A hollow drive shaft in a robot's wrist runs in two ball bearings, and something has to keep it from creeping forward out of them. The shaft is C45 tube, 30 mm outside and 22 mm inside. The rear bearing's inner ring is 30 mm in the bore and 38 mm outside; your part sits against its rear face and must not touch anything that stands still.

The shaft's seat begins 8 mm behind that face and is ground to 30.012 mm. Behind the seat the shaft is 29.96 mm, and the part comes on from there. Allow for 300 N along the shaft. The thin wall carries the drive torque, so I don't want it cut. It need never come off. Quantity: 300 a year.

A circlip would need a groove in a wall of only 4 mm, so a plain ring shrunk on the shaft takes its place. It is turned from C45, with its bore ground to 29.96 mm, 0.052 mm under the seat.

At 35 mm outside it covers most of the inner ring's face and stays inside its 38 mm. It is 8 mm long, as the seat allows. The fit presses with about 36 MPa. At a friction of 0.12 that holds 0.12 x 36 x 660 mm² = 2.9 kN, nine times the load. The ring's own hoop stress is about 240 MPa, which C45 bears.

Heated, it passes freely over the slimmer shaft behind the seat, and a light push brings it up to the bearing.

The part in CadQuery (millimetres):

```python
"""Shrink ring. z runs forward along the shaft (the A5 tube) from the robot's elbow; the rear bearing's rear face is at z = 1290."""

import cadquery as cq

FOREARM_LENGTH = 1700
SLIDE_FIT = 0.04  # taken off a shaft that slides in its hub: f7
A5_APEX = -300  # from the wrist centre
ROOT_CARTRIDGE, CARTRIDGE_LIP = 102, 8  # from the apex of A5 to the flange that carries its tube, and that flange's thickness
ROOT_END = FOREARM_LENGTH + A5_APEX - ROOT_CARTRIDGE - CARTRIDGE_LIP
SHRINK_SPAN = (ROOT_END - 8, ROOT_END)  # a ring, shrunk on, holds the A5 tube in its two bearings
TUBE_D = 30
SHRINK_BORE = TUBE_D - SLIDE_FIT
SHRINK_OUTSIDE = 35
edge = 0.5

result = (
    cq.Workplane("XY")
    .workplane(offset=SHRINK_SPAN[0])
    .circle(SHRINK_OUTSIDE / 2)
    .circle(SHRINK_BORE / 2)
    .extrude(SHRINK_SPAN[1] - SHRINK_SPAN[0])
    .edges("%CIRCLE")
    .chamfer(edge)
)
```
